Tools are bolted to a palletizing robot through this piece, which turns with the last axis. Dealers change tools often.

Requirements, with heights from the tool face:

- Tool side to ISO 9409-1-160-6-M10: outside Ø200, recess Ø100, six M10 on Ø160, a Ø10 pin hole on the same circle.
- The reducer's output face lies 23 mm above. It has a Ø100 pilot standing 5 mm proud, twelve M10 threads on Ø130 and a Ø10 pin hole, 14 mm deep, at radius 65. The pin is pressed into this piece.
- A cable sleeve with a Ø80 × 3 mm collar has to be held between this piece and the pilot. Its Ø60 bore stays open.
- Load 240 kg; peak torque 2.0 kN m.
- Wash-down area. Yearly need: 400.

It is a disc with a bore and recesses on both faces, so it is turned, then drilled. Tempered 42CrMo4 keeps its threads through many tool changes; blackening leaves the fits to size. Blackening alone does not stop rust, so in the wash-down area the rim and whatever the tool leaves bare need a film of protective wax, renewed when washing has stripped it. The bolted faces stay dry.

The thickness is the 23 mm between the two faces. The reducer's screws enter from the tool side, with heads sunk 11 mm, so 12 mm of steel is clamped and the tool face stays flat.

The two screw circles are turned 15° against each other. That leaves 10 mm of steel between a Ø18 counterbore and the nearest tool thread. The M10 threads run through the full thickness.

On the upper side a 6 mm deep seat takes the pilot. Below it a Ø80 pocket leaves 3.1 mm for the 3 mm collar, which is trapped without being squeezed. Under the collar 8.9 mm of steel remains above the tool recess.

The model, in FreeCAD:

```python
"""Tool flange. z = 0 is the ISO 9409-1 face; it traps the collar of the cable sleeve under the A6 output."""

import math
import FreeCAD as App
import Part
from FreeCAD import Vector

WRIST_DROP = 280
LEAD_IN = 1
CLEAR = {3: 3.4, 4: 4.5, 5: 5.5, 6: 6.6, 8: 9, 10: 11, 12: 13.5, 16: 17.5, 20: 22, 24: 25}
SPOT = {5: 10, 6: 11, 8: 15, 10: 18, 12: 20, 16: 26, 20: 33, 24: 50}
R6_PILOT, R6_OUT = 100, 62
OUT_RING_PCD, OUT_RING_COUNT, OUT_RING_SIZE = 130, 12, 10
DOWEL = 10
DOWEL_SHANK = 12
SLEEVE_BORE = 60
FLANGE_D, FLANGE_PCD, FLANGE_PILOT, FLANGE_RECESS = 200, 160, 100, 6  # ISO 9409-1-160-6-M10
FLANGE_SCREW = 10
A6_SEAT = -195


def polar(r, angle):
    return r * math.cos(math.radians(angle)), r * math.sin(math.radians(angle))


def circle_of(pcd, count, start=0):
    return [polar(pcd / 2, start + 360 * k / count) for k in range(count)]


def holes(spots, d, z0, z1):
    return [Part.makeCylinder(d / 2, z1 - z0, Vector(x, y, z0)) for x, y in spots]


def turned(profile):
    """A profile of (radius, height), revolved about Z."""
    points = [Vector(r, 0, z) for r, z in profile]
    face = Part.Face(Part.makePolygon(points + points[:1]))
    return face.revolve(Vector(0, 0, 0), Vector(0, 0, 1), 360)


FLANGE_T = WRIST_DROP + A6_SEAT - R6_OUT
FLANGE_SPOTS, FLANGE_DOWEL = circle_of(FLANGE_PCD, 6, 30), [(-FLANGE_PCD / 2, 0)]
OUT_SPOTS, OUT_DOWEL = circle_of(OUT_RING_PCD, OUT_RING_COUNT, 180 / OUT_RING_COUNT), [(OUT_RING_PCD / 2, 0)]
COLLAR_D, COLLAR_T = 80, 3
COLLAR_FLOOR = FLANGE_T - 5.1 - COLLAR_T

body = turned([
    # recess in the ISO face, with its lead-in
    (SLEEVE_BORE / 2, FLANGE_RECESS),
    (FLANGE_PILOT / 2, FLANGE_RECESS),
    (FLANGE_PILOT / 2, LEAD_IN),
    (FLANGE_PILOT / 2 + LEAD_IN, 0),
    # chamfered rim
    (FLANGE_D / 2 - LEAD_IN, 0),
    (FLANGE_D / 2, LEAD_IN),
    (FLANGE_D / 2, FLANGE_T - LEAD_IN),
    (FLANGE_D / 2 - LEAD_IN, FLANGE_T),
    # seat for the pilot of the A6 output, with its lead-in
    (R6_PILOT / 2 + LEAD_IN, FLANGE_T),
    (R6_PILOT / 2, FLANGE_T - LEAD_IN),
    (R6_PILOT / 2, FLANGE_T - 6),
    # pocket for the sleeve's collar
    (COLLAR_D / 2, FLANGE_T - 6),
    (COLLAR_D / 2, COLLAR_FLOOR),
    (SLEEVE_BORE / 2, COLLAR_FLOOR),
])

# Screw heads bear at z = 11
FLANGE_HOLES = (holes(OUT_SPOTS, SPOT[OUT_RING_SIZE], 0, 11) + holes(OUT_SPOTS, CLEAR[OUT_RING_SIZE], 11, FLANGE_T)
                + holes(FLANGE_SPOTS, FLANGE_SCREW, 0, FLANGE_T)
                + holes(FLANGE_DOWEL, DOWEL, 0, DOWEL_SHANK) + holes(OUT_DOWEL, DOWEL, 0, FLANGE_T))

result = body.cut(FLANGE_HOLES).removeSplitter()
Part.show(result)
```
